A small cast connector box is screwed to a motor's housing, and this seal keeps water jets and oil mist out of the joint. The box's foot is 39 × 50 mm with 2.5 mm corner radii and 2.5 mm walls, thickened round four M4 screws that stand 28 × 39 mm apart about its centre. In the middle, two leads rise through a rubber grommet with a 13.3 mm collar. Both faces are machined flat, and tightening leaves 0.8 mm between them. The joint is opened for service. One goes into each of 4,000 motors a year.

Two flat faces and an even gap call for plain sheet. Nitrile resists the oil, and 1 mm squeezed to 0.8 mm is 20%, enough to follow machined faces without bulging out. It is cut on a steel-rule die.

The outline follows the foot, 39 × 50 mm. The opening is 25.4 mm square with 5 mm corners. It clears the grommet's collar by 6 mm a side and stays inside the box's walls, so the whole rim bears on rubber. The narrowest band beside the opening is 6.8 mm wide, which keeps the gasket in shape when it is handled.

Four 4.5 mm holes pass the screws, with 3.25 mm of rubber left to the edge.

The model, in CadQuery:

```python
"""Brake box gasket."""

import cadquery as cq

GASKET_T = 1
CLEAR = {3: 3.4, 4: 4.5, 5: 5.5, 6: 6.6, 8: 9}
BRAKE_BOX_L = 39
BRAKE_BOX_W = 50
BRAKE_BOX_HOLES = (28, 39)
SMALL_PLATE = 25.4
BOX_R = 2.5

window = (
    cq.Workplane("XY")
    .rect(SMALL_PLATE, SMALL_PLATE)
    .extrude(GASKET_T)
    .edges("|Z")
    .fillet(5)
)

result = (
    cq.Workplane("XY")
    .rect(BRAKE_BOX_L, BRAKE_BOX_W)
    .extrude(GASKET_T)
    .edges("|Z")
    .fillet(BOX_R)
    .cut(window)
    .faces(">Z")
    .workplane(origin=(0, 0, GASKET_T))
    .rect(*BRAKE_BOX_HOLES, forConstruction=True)
    .vertices()
    .hole(CLEAR[4])
)
```
